Two long covers close the belt rooms on either side of a robot's forearm, and each needs a seal against dust and splashes (IP54). The forearm's rim is 6 mm wide. From the wrist axis, its outer edge is a half circle of 72 mm radius, then runs straight at 72 mm above and below to a square end at 372 mm with 34 mm corners. M4 threads lie at 28, 130, 232 and 334 mm, 64.5 mm above and below, in bosses 9 mm wide that reach in to 60 mm. The cover closes to 0.8 mm from the rim. Need: 600 a year.

The rim is narrow, so the gasket uses nearly all of it. I cut it by laser from 1 mm NBR sheet, which the 0.8 mm gap squeezes by a fifth. Its outside is cut 0.3 mm within the rim, and its inside follows the belt room. That leaves a band 5.7 mm wide. Rubber keeps its volume, so the squeezed band grows to 5.7 / 0.8 = 7.1 mm, or 0.7 mm at each side, and about 0.4 mm of it shows past the painted edge. This does the seal no harm; to hide the rubber, the outside must be cut 1 mm within the rim, which leaves a band of 5 mm.

At each screw the band widens into a 9 mm tab that matches the boss. With a 4.5 mm hole, 2.25 mm of rubber remains at each side, enough to hold the gasket on its screws during fitting. The shape is the same above and below the centre line, so one pattern, turned over, fits both sides of the forearm.

CAD program (OpenSCAD, mm):

```openscad
// Side gasket.

$fn = 360;

CLEAR_M4 = 4.5;  // ISO 273 medium
GASKET = 1;
FORK_R = 72;
FORK_END = 372;
FORK_CORNER = 34;
FORK_WALL = 6;
SIDE_SCREWS = [for (x = [28, 130, 232, 334], y = [-64.5, 64.5]) [x, y]];
CHEEK_BOSS = 9;  // width of the forearm's boss round each cover screw

module cheek_outline(inset = 0) {
    hull() {
        circle(FORK_R - inset);
        for (side = [-1, 1])
            translate([FORK_END - FORK_CORNER, side * (FORK_R - FORK_CORNER)])
                circle(FORK_CORNER - inset);
    }
}

// The room inside a cheek, less the bosses of the cover's screws.
module cheek_room(inset) {
    difference() {
        cheek_outline(inset);
        for (p = SIDE_SCREWS)
            hull()
                for (out = [0, 8])
                    translate([p.x, p.y + sign(p.y) * out])
                        circle(d = CHEEK_BOSS);
    }
}

linear_extrude(GASKET)
    difference() {
        cheek_outline(0.3);
        for (p = SIDE_SCREWS)
            translate(p)
                circle(d = CLEAR_M4);
        cheek_room(FORK_WALL);
    }
```
